Needed: the plug by which a gripper's stem is drawn up into its arm coupler. Datum: the stem's top face, z upward, on the tool axis.

- Coupler: bore 20 mm, 11 mm deep above the datum. The stem's face must seat before the plug touches the end.
- Stem: pilot bore 10 mm, 2.5 mm deep, then M5 thread to 13.5 mm. The M5 × 16 screw has a head 8.5 mm across and 5 mm high. A hole 2.6 mm wide and 3 mm deep at y = 7.5 takes a 2.5 × 6 mm pin fixed in the plug.
- Lock: a screw from −y at z = 6, with a 3 mm point, 1.8 mm long, and then a 90° cone growing to 8 mm. When tight its end stands 6.48 mm from the axis.
- The cone must lift the plug with 550 N, at an estimated 0.7 GPa. The point must catch it for at least three 1 mm turns.
- 800 a year.

The lock sets the shape. I cut a 90° seat toward −y, its axis at z = 5.7, so the screw at z = 6 bears on the seat's upper side and lifts. A square groove 4 mm high, down to a 12 mm neck, gives the point room. The body is 19.96 mm across, so the point overlaps it by 3.5 mm and holds it for 3.5 turns.

The contact stress calls for 42CrMo4, turned in two chuckings and blackened: the first takes the pilot, the pin's hole, the groove and the seat, the second the top face and its counterbore. A height of 10.8 mm leaves 0.2 mm at the end of the bore.

The screw head sinks into a counterbore 9 mm wide and 5.3 mm deep. That leaves a 1.5 mm wall in the neck. The screw then has 8 mm of thread in the stem. A 9.96 mm pilot centres the stud, and a 2.48 mm hole grips the pin that turns the seat toward the lock.

The part in build123d (millimetres):

```python
"""Stud. It stands on z = 0, its seat toward -y."""

import math
from build123d import *

UP = (Align.CENTER, Align.CENTER, Align.MIN)
DOWN = (Align.CENTER, Align.CENTER, Align.MAX)
EDGE = 0.4
TAP_LEAD = 0.2
FIT = 0.04  # play of a pilot, off the shaft
CLEAR = {2: 2.4, 3: 3.4, 4: 4.5, 5: 5.5, 6: 6.6}
COUPLER_H = 16
RECESS_DEPTH = 2
LOCK_Z = 8
PILOT_D = 10
PILOT_H = 2
STUD_D, STUD_H, STUD_NECK, STUD_NECK_W = 20, 10.8, 12, 4
SEAT_D, SEAT_DROP = 7, 0.3  # 90 degrees, across the neck
STUD_SCREW, STUD_CBORE, STUD_CBORE_DEPTH = (5, 16), 9, 5.3
STUD_PIN_PRESS = 2.48
STUD_PIN_Y = 7.5
STEM_L = 50
BRACKET_WEB = 8.5
BLOCK_H = 16.5
COVER_T = 2.5
CLAMP_T, COLLAR_H = 5.5, 4
NECK_L = CLAMP_T + COLLAR_H
INJECTOR_L = 61
INJECTOR_DROP = 17
Z_ROOT = INJECTOR_DROP + INJECTOR_L
Z_SEAM = Z_ROOT + NECK_L
Z_FOOT = Z_SEAM + COVER_T + BLOCK_H + BRACKET_WEB
Z_HEAD = Z_FOOT + STEM_L
Z_FLANGE = Z_HEAD + COUPLER_H - RECESS_DEPTH
SEAT_Z = Z_FLANGE - LOCK_Z - Z_HEAD - SEAT_DROP  # in the stud
SEAT_POINT_R = (STUD_D - FIT - SEAT_D) / 2


def point_length(d, angle=140):
    """Length of a drill's point."""
    return d / 2 / math.tan(math.radians(angle / 2))


def hole_tool(*steps, lead=EDGE, point=False):
    """A hole down from z = 0 in steps of (diameter, depth), with its lead-in and the drill's point."""
    first, (last, depth) = steps[0][0] / 2, steps[-1]
    outline, top = [(0, 0), (first + lead, 0)], lead
    for d, end in steps:
        outline += [(d / 2, -top), (d / 2, -end)]
        top = end
    outline.append((0, -depth - point * point_length(last)))
    with BuildPart(mode=Mode.PRIVATE) as tool:
        with BuildSketch(Plane.XZ):
            Polygon(*dict.fromkeys(outline), align=None)
        revolve(axis=Axis.Z)
    return tool.part


def facing(origin, outward):
    """The place of a hole or screw on a face that looks that way."""
    return Plane(origin, z_dir=outward).location


with BuildPart() as stud:
    Cylinder((STUD_D - FIT) / 2, STUD_H, align=UP)
    Cylinder((PILOT_D - FIT) / 2, PILOT_H, align=DOWN)
    ends = stud.edges().filter_by(GeomType.CIRCLE).group_by(Axis.Z)
    chamfer(ends[0] + ends[-1], EDGE)
    with BuildSketch(Plane.XY.offset(SEAT_Z)):
        Circle(STUD_D)
        Circle(STUD_NECK / 2, mode=Mode.SUBTRACT)
    extrude(amount=STUD_NECK_W / 2, both=True, mode=Mode.SUBTRACT)
    with Locations(facing((0, -SEAT_POINT_R, SEAT_Z), (0, -1, 0))):
        Cone(0, SEAT_D, SEAT_D, align=UP, mode=Mode.SUBTRACT)
    with Locations((0, 0, STUD_H)):
        CounterBoreHole(CLEAR[STUD_SCREW[0]] / 2, STUD_CBORE / 2, STUD_CBORE_DEPTH)
    with Locations(facing((0, STUD_PIN_Y, 0), (0, 0, -1))):
        add(hole_tool((STUD_PIN_PRESS, SEAT_Z), lead=TAP_LEAD), mode=Mode.SUBTRACT)

result = stud.part
```
